- Upper half of the left outer wall of a control cabinet.
- Datum: the middle of the lower rail's height, midway between two posts.
- Posts: 800 mm apart, their outer faces flush with the wall's outside.
- Rails: welded steel box section, 50 mm high with 4 mm walls, set back 1.5 mm from the posts' outer faces. The lower one is centred on height 0. The upper one fills 1641.5 to 1691.5 mm, and the roof lies on it.
- A lower wall panel shares the lower rail; the seam between them is 4 mm wide and centred on height 0.
- Holes in the welded frame can stray by 0.6 mm from those in a sheet.
- The wall is fitted from outside, after the frame is coated.
- It bears only its own weight.
- Clean room, wiped with alcohol; 24 a year.

A wall that bears only itself can be thin. I use 1.5 mm DC01, cut by laser, folded and powder-coated. The rails are set back by just that much, so the wall ends flush with the posts. It weighs about 17 kg; 3 mm sheet would weigh 33.

The panel is 796 x 1689.5 mm, which leaves 2 mm to each post and half the seam below. It is held only at top and bottom, so its long edges are folded in by 20 mm to keep them straight. These folds stop 55 mm short of both ends: they would otherwise run into the 50 mm rails, on which the sheet has to lie flat. Past the folds the sheet is only 790 mm wide, so over those 55 mm the gap to each post is 5 mm.

Four M4 button screws go in from outside, into threads in the rails' 4 mm walls. Their holes are 5.2 mm, which gives the 0.6 mm of play each way that the welded frame needs. The 7.6 mm heads still cover them.

The part in OpenSCAD (millimetres):

```openscad
// Wall panel. Origin: middle of its outer face, 846.75 mm above the middle of the lower rail; y points up, z out of the cabinet.

$fn = 96;

DEPTH = 900;
HEIGHT = 3445;
BASE = 60;  // underside of the frame
TUBE = 50;
SHEET = 1.5;  // panels
PLATE = 2;  // guards, decks and roofs
PANEL_D = 20;
SEAM = 4;
ROOF = HEIGHT - PLATE;
SKIN_HOLE = 5.2;  // for M4 in large sheets, whose holes stray by 0.6 from those of a welded frame

GAP = SEAM / 2;  // half a seam
BEND = 2 * SHEET;  // the outside radius of a bend

WALL_SEAM = (BASE + ROOF) / 2;
WALL_W = DEPTH - 2 * TUBE - SEAM;
WALL_H = WALL_SEAM - BASE - GAP;
WALL_MIDDLE = WALL_SEAM + GAP + WALL_H / 2;  // height of the panel's centre in the cabinet
UPPER_WALL_SCREWS = [for (x = [-300, 300], z = [WALL_SEAM + 13, ROOF - 12]) [x, z - WALL_MIDDLE]];

eps = 0.01;

// Area under a sheet face whose two upper corners have radius r about the bend centres.
module under_bends(r, depth) {
    half = WALL_W / 2 - BEND;
    hull() {
        for (x = [-half, half])
            translate([x, -BEND]) circle(r);
        translate([-half - r, -depth]) square([2 * (half + r), depth - BEND]);
    }
}

module wall_sheet() {
    // Bent sheet, its flanges clear of the frame at both ends
    rotate([90, 0, 0])
        linear_extrude(WALL_H - 2 * (TUBE + 5), center = true)
            difference() {
                under_bends(BEND, PANEL_D);
                under_bends(BEND - SHEET, PANEL_D + eps);
            }
    // Flat face over the full height
    translate([-(WALL_W / 2 - BEND), -WALL_H / 2, -SHEET])
        cube([WALL_W - 2 * BEND, WALL_H, SHEET]);
}

difference() {
    wall_sheet();
    for (p = UPPER_WALL_SCREWS)
        translate([p[0], p[1], -SHEET - eps])
            cylinder(d = SKIN_HOLE, h = SHEET + 2 * eps);
}
```
